At the foot of a lift truck's mast, each outer upright must pass a forward bending moment of about 7 kN m into a horizontal base plate. With y along the truck and z from the floor, the upright's flat back stands from y 1100 to 1260 and the base's top is at z 95, running from y 600 to 1270. A cross tube between both sides, at y 855 to 905 and z 786 to 886, must end on the same part. Behind the upright there is free room back to y 840. The yearly need is 400.

An upright welded only by its own 160 mm depth would load the base plate over a short length. A plate on its back, reaching rearwards to y 848, spreads the moment over some 400 mm of base.

It is 15 mm thick S355 and 825 mm high, so its top passes the cross tube and gives it a full weld all round. In front it stops 10 mm short of the upright's edge, which leaves a ledge for the fillet.

A window of 150 x 400 mm takes out nearly 7 kg. The strip behind it is 52 mm wide. Even if that strip alone held the upright back, it would pull with 7,000 / 0.306 = 23 kN, or 29 MPa. The window's corners have 50 mm radii to keep cracks from starting. Laser cutting gives outline and window together, and one flat shape serves both sides.

The model, in build123d:

```python
"""Mast gusset."""

from build123d import *

RAIL_W = 160
MAST_Y, OUTER_X = 1180, 355
MAST_FRONT = MAST_Y + RAIL_W / 2
BASE_Z, BASE_T = 70, 25
OUTER_Z = BASE_Z + BASE_T
CHEEK_T = 15
GUSSET_Y = 848


def outline(corners):
    """A closed sketch through (u, v) or (u, v, corner radius)."""
    turn = sum(a[0] * b[1] - a[1] * b[0] for a, b in zip(corners, [*corners[1:], corners[0]]))
    with BuildSketch() as sketch:
        Polygon(*[c[:2] for c in (corners if turn > 0 else corners[::-1])], align=None)
        for u, v, *radius in corners:
            if radius:
                fillet(sketch.vertices().sort_by_distance((u, v, 0))[0], radius[0])
    return sketch.sketch


def oblong(u0, u1, v0, v1, radius=0):
    return [(u, v, radius) if radius else (u, v) for u, v in ((u0, v0), (u1, v0), (u1, v1), (u0, v1))]


def plate(normal, start, thickness, corners, mode=Mode.ADD):
    """Extrudes an outline in (y, z), (x, z) or (x, y) along the axis named, from start."""
    plane = {"x": Plane.YZ.offset(start), "y": Plane.XZ.offset(-start - thickness), "z": Plane.XY.offset(start)}[normal]
    extrude(plane * (outline(corners) if isinstance(corners, list) else corners), thickness, dir=plane.z_dir, mode=mode)


with BuildPart() as gusset:
    plate("x", OUTER_X, CHEEK_T, [(GUSSET_Y, OUTER_Z), (MAST_FRONT - 10, OUTER_Z), (MAST_FRONT - 10, 920, 20), (GUSSET_Y, 920, 20)])
    plate("x", OUTER_X, CHEEK_T, oblong(900, 1050, 300, 700, 50), Mode.SUBTRACT)

result = gusset.part
```
